About 1 kg of mains and control gear stands on this tray, which closes a cabinet above its water tank. From the centre line, the cabinet's front and the case's top, it rests on 20 mm case lips with holes at x = ±318, y = 60, 275 and 490, under a cover 657.6 mm wide and 118.8 mm high inside, with holes at y = 105 and 445, z = 72; a front strip has holes at x = ±223 and ±287, z = -19, and the control housing at x = 0 and ±230, y = 22, and x = ±300, y = 43. It is lowered past a fill barb with a 20 mm cap and an 11 mm vent barb at x = ±260, z = -29, must leave access to the blower's motor, probes and hoses at x = 45 to 165, y = 205 to 307, and takes 27.6 mm square mains sockets at the back at x = -285, z = 60 and x = -200, z = 80; yearly need, 3,000. An M4 earth stud on the left case lip, at x = -318, y = 220, stands up through the tray. The tray also holds two M8 gas fittings: the sample port at x = -239, z = -16, behind a 16 mm hole in the front strip, and the gas inlet at the back, at x = 90, z = 22.

One tray can carry the gear, close the cabinet and hold the sockets, so I laser-cut and fold it from 1.2 mm DC01 and powder-coat it.

The side walls stand 657.2 mm apart outside, 0.2 mm a side inside the cover, and are 85 mm high to take its screws at z = 72. The rear wall rises to 118.5 mm. It carries the sockets, and it props the cover's top if someone presses on it, since only 0.3 mm separates them.

At the front a flange hangs 30 mm down to hold the front strip. Its cut-outs for the fill and vent barbs are open below, because closed holes could not pass over barbs already on the tank.

A hatch of 170 x 150 mm, centred at x = 100, y = 250, lies over the motor, probes and hoses, so they can be connected with the deck in place. Five 38 mm holes pass the cables, and ten 4 x 30 mm slots high in the rear wall let warm air out.

CAD program (CadQuery, mm):

```python
"""Deck."""

import cadquery as cq

WIDTH = 660
DEPTH = 550
TOP_H = 120
HALF = WIDTH / 2
T = 1.2
CASE_LIP = 20
PILOT, CLEAR = 3.2, 4.5  # for 4.2 tapping screws and M4
HEADER_SCREWS = [(x, -19) for x in (-287, -223, 223, 287)]
DECK_SCREWS = [(s * 318, y) for s in (-1, 1) for y in (60, 275, 490)]
COVER_SCREWS = [(105, 72), (DEPTH - 105, 72)]
PORT_X = 260
PORT_Z = -29
SAMPLE_PORT, VENT_D = (-239, -16), 16
SENSOR = (-110, 290)
FLOAT = (-30, 350)
DRAWER_FOOT = (300, 43)
DRAWER_SCREWS = [(x, 22) for x in (-230, 0, 230)] + [(s * DRAWER_FOOT[0], DRAWER_FOOT[1]) for s in (-1, 1)]
BOARD = (-60, 125)
BOARD_W = 140
BOARD_D = 90
BOARD_HOLES = [(a * (BOARD_W / 2 - 5), b * (BOARD_D / 2 - 5)) for a in (-1, 1) for b in (-1, 1)]
SUPPLY, SUPPLY_SCREWS = (-180, 470), [(-55, 0), (55, 0)]
RELAY, RELAY_SCREWS = (-70, 440), [(0, -24), (0, 24)]
CUT_OUT = (5, 455)
CUT_OUT_SCREWS = [(-30, 0), (30, 0)]
VALVE = (90, 420)
VALVE_SCREWS = [(-20, 0), (20, 0)]
INLET, OUTLET, GAS_IN, SOCKET_SCREWS = (-285, 60), (-200, 80), (90, 22), (-20, 20)
EARTH = (-305, 430)
CASE_EARTH = (-318, 220)
BOND = (265, 410)
VENTS = [(x, 85) for x in range(-140, -40, 10)]
HATCH, HATCH_W, HATCH_D = (100, 250), 170, 150
BUSHES, BUSH_D = [SENSOR, (265, 490), FLOAT, (-280, 82), (190, 70)], 38  # a socket for the float switch passes


def oblong(w, h, r):
    return cq.Sketch().rect(w, h).vertices().fillet(r)


def moved(spots, origin):
    return [(x + origin[0], y + origin[1]) for x, y in spots]


x = HALF - T - 0.2

# floor and side walls
pan = (
    cq.Workplane("XZ", origin=(0, DEPTH - 2 * T, 0))
    .moveTo(-x, 85)
    .lineTo(-x, 2 * T)
    .tangentArcPoint((2 * T, -2 * T))
    .lineTo(x - 2 * T, 0)
    .tangentArcPoint((2 * T, 2 * T))
    .lineTo(x, 85)
    .lineTo(x - T, 85)
    .lineTo(x - T, 2 * T)
    .tangentArcPoint((-T, -T))
    .lineTo(-x + 2 * T, T)
    .tangentArcPoint((-T, T))
    .lineTo(-x + T, 85)
    .close()
    .extrude(DEPTH - 5 * T)
)

# back wall
back_wall = (
    cq.Workplane("YZ", origin=(2 * T - x, 0, 0))
    .moveTo(100, 0)
    .lineTo(DEPTH - 2 * T, 0)
    .tangentArcPoint((2 * T, 2 * T))
    .lineTo(DEPTH, TOP_H - T - 0.3)
    .lineTo(DEPTH - T, TOP_H - T - 0.3)
    .lineTo(DEPTH - T, 2 * T)
    .tangentArcPoint((-T, -T))
    .lineTo(100, T)
    .close()
    .extrude(2 * (x - 2 * T))
)

# front flange, bent down
front_flange = (
    cq.Workplane("YZ", origin=(CASE_LIP + 2 - HALF, 0, 0))
    .moveTo(100, T)
    .lineTo(3 * T, T)
    .tangentArcPoint((-2 * T, -2 * T))
    .lineTo(T, -30)
    .lineTo(2 * T, -30)
    .lineTo(2 * T, -T)
    .tangentArcPoint((T, T))
    .lineTo(100, 0)
    .close()
    .extrude(2 * (HALF - CASE_LIP - 2))
)

deck = pan.union(back_wall).union(front_flange)

# openings in the front flange
front = cq.Workplane("XZ", origin=(0, 4, 0))
deck = (
    deck.cut(front.pushPoints(HEADER_SCREWS).circle(PILOT / 2).extrude(4))
    .cut(front.pushPoints([(PORT_X, PORT_Z)]).placeSketch(oblong(30, 30, 5)).extrude(4))
    .cut(front.pushPoints([(-PORT_X, PORT_Z)]).placeSketch(oblong(VENT_D, 20, 5)).extrude(4))
    .cut(front.pushPoints([SAMPLE_PORT]).circle(8.4 / 2).extrude(4))
)

# cover screws, through both side walls
sides = cq.Workplane("YZ", origin=(-HALF, 0, 0))
deck = deck.cut(sides.pushPoints(COVER_SCREWS).circle(PILOT / 2).extrude(WIDTH))

# openings in the floor
floor = cq.Workplane("XY", origin=(0, 0, -1))
pilots = (
    DRAWER_SCREWS
    + moved(SUPPLY_SCREWS, SUPPLY)
    + moved(VALVE_SCREWS, VALVE)
    + moved(RELAY_SCREWS, RELAY)
    + moved(CUT_OUT_SCREWS, CUT_OUT)
)
deck = (
    deck.cut(floor.pushPoints([*DECK_SCREWS, CASE_EARTH]).circle(CLEAR / 2).extrude(3))
    .cut(floor.pushPoints(pilots).circle(PILOT / 2).extrude(3))
    .cut(floor.pushPoints(moved(BOARD_HOLES, BOARD)).circle(4.2 / 2).extrude(3))
    .cut(floor.pushPoints([EARTH, BOND]).circle(4 / 2).extrude(3))
    .cut(floor.pushPoints(BUSHES).circle(BUSH_D / 2).extrude(3))
    .cut(floor.pushPoints([HATCH]).placeSketch(oblong(HATCH_W, HATCH_D, 10)).extrude(3))
)

# openings in the back wall
back = cq.Workplane("XZ", origin=(0, DEPTH + 1, 0))
socket_holes = [(sx + dx, z) for sx, z in (INLET, OUTLET) for dx in SOCKET_SCREWS]
deck = (
    deck.cut(back.pushPoints([INLET, OUTLET]).placeSketch(oblong(28, 28, 1)).extrude(3))
    .cut(back.pushPoints(socket_holes).circle(2.3 / 2).extrude(3))
    .cut(back.pushPoints([GAS_IN]).circle(8.4 / 2).extrude(3))
    .cut(back.pushPoints(VENTS).placeSketch(oblong(4, 30, 1.5)).extrude(3))
)

result = deck
```
